Vacuum straightens a patient's finger by shortening a soft bellows on its back. At the fingertip, something has to hold the bellows' closed end to the glove; that is your part.

Measure from the bellows' axis, above the middle of a foot sewn to the glove. The bellows has a hollow 9 mm waist there with a 0.5 mm wall. A 13 mm collar with rounded edges follows from 2.5 to 4.5 mm toward the tip, a 13.6 mm fold lies just behind, and a 17 mm fold starts 3.5 mm behind the middle of the foot. The foot is 16 mm wide on top, 8.8 mm below the axis, but 12 mm between two side notches 4.8 mm long. In these, 0.9 mm ledges face down at 10.2 mm. The cloth lies at 12 mm.

The pull reaches an estimated 14 N in a full fist and the push 10.6 N, over some 650,000 strokes and at up to 40 °C. The bellows goes in sideways, by hand, before the part is fitted to its foot. We will need 100,000 a year.

The collar is soft, so it pulls through any wide gap behind it. The part is therefore an arch with a keyhole wall: a 9 mm seat for the waist and a mouth of only 4 mm. Behind the collar that leaves about 85% of the circle backed; an 8 mm mouth would leave about 65%. The hollow waist can still be flattened and pushed through, helped by a lead-in that widens to 9 mm.

The wall is 2.95 mm thick above and below. At the sides, openings 7 mm high leave 1.4 mm of it. The seat's front and rear edges are bevelled by 0.35 mm all round, so that they don't cut the waist over many strokes. At the openings the rear edge lies 1 mm ahead of the foot's middle, and has its own bevel there. A bevel on the wall's rear face alone would miss that stretch, about two thirds of the edge, and leave it sharp against a waist wall of only 0.5 mm. Between the front and rear bevels, 0.7 mm of the seat stays straight at the openings.

Two legs, 1.1 mm thick and 4.6 mm wide, hook 0.8 mm under the foot's ledges. The arch is open below, so it can spread to snap on.

Acetal gives the spring and keeps its stiffness at 40 °C. The part is moulded with the tool opening along the bellows' axis.

The model, in build123d:

```python
"""Tip anchor. "clip" and "socket" are other holders of the same bellows, along it and at its other end; their branches aren't taken here."""

from build123d import *

DRAFT = 1
AXIS_H = 12  # the bellows' axis above the cloth
SMALL_FOLD_D = 13.6
WAIST_D = 9
COLLAR_PLAY = 0.1
NIPPLE_D = 12
NIPPLE_FLANGE = 1
NECK_TIGHT = 0.05
NECK_SEAT = WAIST_D - NECK_TIGHT  # for the socket only
SOCKET_LEG_Z = -3.2  # for the socket only
CLIP_D, CLIP_W = 15.8, 6.4
CLIP_RIB, CLIP_NECK = 1.1, 14.6
KEYHOLE_WALLS = {"clip": (-CLIP_RIB / 2, CLIP_RIB / 2), "socket": (NIPPLE_FLANGE + COLLAR_PLAY, CLIP_W / 2), "anchor": (-CLIP_RIB / 2, 2.4)}  # their faces, from the middle of the foot
KEYHOLE_CATCH, KEYHOLE_LEAD, KEYHOLE_EDGE = 0.5, 3, 0.35  # the mouth faces the finger, and the foot closes it
ANCHOR_MOUTH = 4  # the anchor's jaws back the soft collar nearly all round; the hollow waist flattens to pass between them
END_L = 4.6
ANCHOR_WINDOW, ANCHOR_WINDOW_Y = 7, 1
LEG_T, LEG_W, LEG_CATCH, LEG_PLAY, LEDGE_H, SADDLE_W = 1.1, 4.6, 0.9, 0.1, 1.8, 12
FOOT_H = 3.2
BELOW = (Align.CENTER, Align.MAX)


def turned(profile, at=(0, 0, 0), way=(0, 0, 1)):
    """A round feature from (radius, length) corners, standing at a point."""
    with BuildPart() as feature:
        with BuildSketch(Plane(Plane(at, z_dir=way).location * Plane.XZ.location)):
            Polygon(*profile, align=None)
        revolve(axis=Axis(at, way))
    return feature.part


def keyhole(bore, mouth, entry=SADDLE_W + 2 * LEG_PLAY):
    """A round seat whose mouth widens, as a lead-in, to its entry between the legs."""
    x, low = entry / 2, FOOT_H + 1 - AXIS_H
    side = [(mouth / 2, 0), (mouth / 2, low + KEYHOLE_LEAD), (x, low), (x, -AXIS_H)]
    with BuildSketch() as face:
        Circle(bore / 2)
        Polygon(*((-u, v) for u, v in side), *side[::-1], align=None)
    return face.sketch


def keyholes(kind):
    """A holder's opening behind its keyhole wall, in it, and ahead of it."""
    if kind == "socket":
        wide = SADDLE_W + 2 * LEG_PLAY
        with BuildSketch() as openings:
            with Locations((0, SOCKET_LEG_Z)):
                Rectangle(wide, AXIS_H, align=BELOW)
            Circle(NIPPLE_D / 2, mode=Mode.SUBTRACT)
            fillet(openings.vertices().group_by(Axis.Y)[-1], 0.5)
            Circle(NECK_SEAT / 2)
        return [keyhole(wide, wide), openings.sketch]
    hood = keyhole(SMALL_FOLD_D + 0.2, SADDLE_W + 2 * LEG_PLAY)
    if kind == "anchor":
        return [hood, keyhole(WAIST_D, ANCHOR_MOUTH, WAIST_D), hood]
    return [hood, keyhole(WAIST_D, WAIST_D - 2 * KEYHOLE_CATCH), hood]


d = CLIP_D
back = CLIP_W / 2
ahead = END_L
kind = "anchor"

x, ledge = SADDLE_W / 2 + LEG_PLAY, LEDGE_H - AXIS_H - LEG_PLAY
(rear, front), r = KEYHOLE_WALLS[kind], (NECK_SEAT if kind == "socket" else WAIST_D) / 2
steps = [-back, rear, front, ahead]
with BuildPart() as clip:
    with BuildSketch(Plane.XZ) as outline:
        Circle(d / 2)
        Rectangle(CLIP_NECK, AXIS_H - FOOT_H, align=BELOW)
    for length in (back, -ahead):
        extrude(outline.sketch, amount=length, taper=DRAFT)
    if kind != "clip":
        chamfer(clip.faces().sort_by(Axis.Y)[-1 if kind == "anchor" else 0].edges(), 0.6)
    for opening, y0, y1 in zip(keyholes(kind), steps, steps[1:]):
        with BuildSketch(Plane.XZ.offset(-y1)) as cut:
            add(opening)
        extrude(cut.sketch, amount=y1 - y0, mode=Mode.SUBTRACT)
    for y, side in ((front, 1),) if kind == "socket" else ((rear, -1), (front, 1)):  # no sharp edge of the seat meets a fold
        add(turned([(0, -2 * KEYHOLE_EDGE), (r - KEYHOLE_EDGE, -2 * KEYHOLE_EDGE), (r + KEYHOLE_EDGE, 0), (0, 0)], (0, y, 0), (0, side, 0)), mode=Mode.SUBTRACT)
    if kind == "anchor":  # its sides are open from the rear into the keyhole wall, of which they leave 1.4
        with BuildSketch(Plane.XZ.offset(back)) as sides:
            Rectangle(2 * d, ANCHOR_WINDOW)
        # what they leave of the wall, with the same bevel on the seat's rear edge
        wall = turned([(r - 2 * KEYHOLE_EDGE, -3 * KEYHOLE_EDGE), (2 * d, -3 * KEYHOLE_EDGE), (2 * d, 0), (r + KEYHOLE_EDGE, 0)], (0, ANCHOR_WINDOW_Y, 0), (0, -1, 0))
        add(extrude(sides.sketch, amount=-back - ANCHOR_WINDOW_Y - 2 * KEYHOLE_EDGE, taper=DRAFT, mode=Mode.PRIVATE) - wall, mode=Mode.SUBTRACT)
    # two legs straddle the foot's saddle and hook under it, so that a push from the side drives the lifted barb further in
    with BuildSketch(Plane.XZ) as legs:
        Polygon((x, ledge + 2), (x, ledge), (x - LEG_CATCH, ledge), (x - LEG_CATCH, ledge - 0.3), (x + 0.1, ledge - 1.6), (x + LEG_T, ledge - 1.6), (x + LEG_T, ledge + 2), align=None)
        mirror(about=Plane.YZ)
    extrude(legs.sketch, amount=LEG_W / 2, both=True)

result = clip.part
```
